Linear actuators raise the brushes and the wiper of a floor scrubber, and each of these joints needs a pin that can be taken out for service. The actuator's eye is 20 mm wide with a 12 mm bore and is kept in the middle between two 6 mm plates, whose outer faces are 84 mm apart and whose holes are 12.2 mm; at one joint the holes are upright slots 12.2 mm wide, in which the pin slides. It carries up to 1,200 N, works in spray from the floor, and 900 are used a year.

The long gap between the plates makes this a bending case. Half the load on each plate gives 600 N × 34 mm = 20.4 N m, and on a diameter of 11.92 that is 123 MPa, under the 205 or so at which stainless 303 yields. The steel also turns freely and stands the spray.

The pin is turned from bar in one piece. A head 17.9 mm across and 3 mm thick is wider than the slot, so it can't pull through there either. At the other end a groove of 9 mm diameter takes a standard E-clip, which comes off with a screwdriver.

Between head and clip there are 85.2 mm for the plates' 84, so the pin turns and slides without pinching them. A 1 mm chamfer leads it through plates, spacers and eye.

The part in build123d (millimetres):

```python
"""Actuator pin."""

from build123d import *

LUG_X = 42
PIN_D = 12


def outline(points, radius=0):
    """A polygon with rounded corners; a point's third number is its own radius."""
    with BuildSketch() as sketch:
        flat = [p[:2] for p in points]
        turn = sum(a[0] * b[1] - a[1] * b[0] for a, b in zip(flat, flat[1:] + flat[:1]))
        Polygon(*(flat if turn > 0 else flat[::-1]), align=None)
        for p in points:
            if r := p[2] if len(p) > 2 else radius:
                fillet(sketch.vertices().sort_by_distance((p[0], p[1], 0))[0], r)
    return sketch.sketch


def turned(profile, mode=Mode.ADD):
    """Revolves a section of (radius, z) about z."""
    revolve(Plane.XZ * outline(profile), Axis.Z, mode=mode)


def headed_pin(d, grip, groove, clip):
    r = d / 2 - 0.04
    return [(0, 3), (r + 2.5, 3), (r + 3, 2.5), (r + 3, 0), (r, 0), (r, -grip), (groove / 2, -grip), (groove / 2, -grip - clip), (r, -grip - clip), (r, -grip - 4), (r - 1, -grip - 5), (0, -grip - 5)]


ACTUATOR_PIN_X = LUG_X + 0.6
ACTUATOR_PIN = headed_pin(PIN_D, 2 * ACTUATOR_PIN_X, 9, 1.15)
section = ACTUATOR_PIN

with BuildPart() as part:
    turned(section)

result = part.part
```
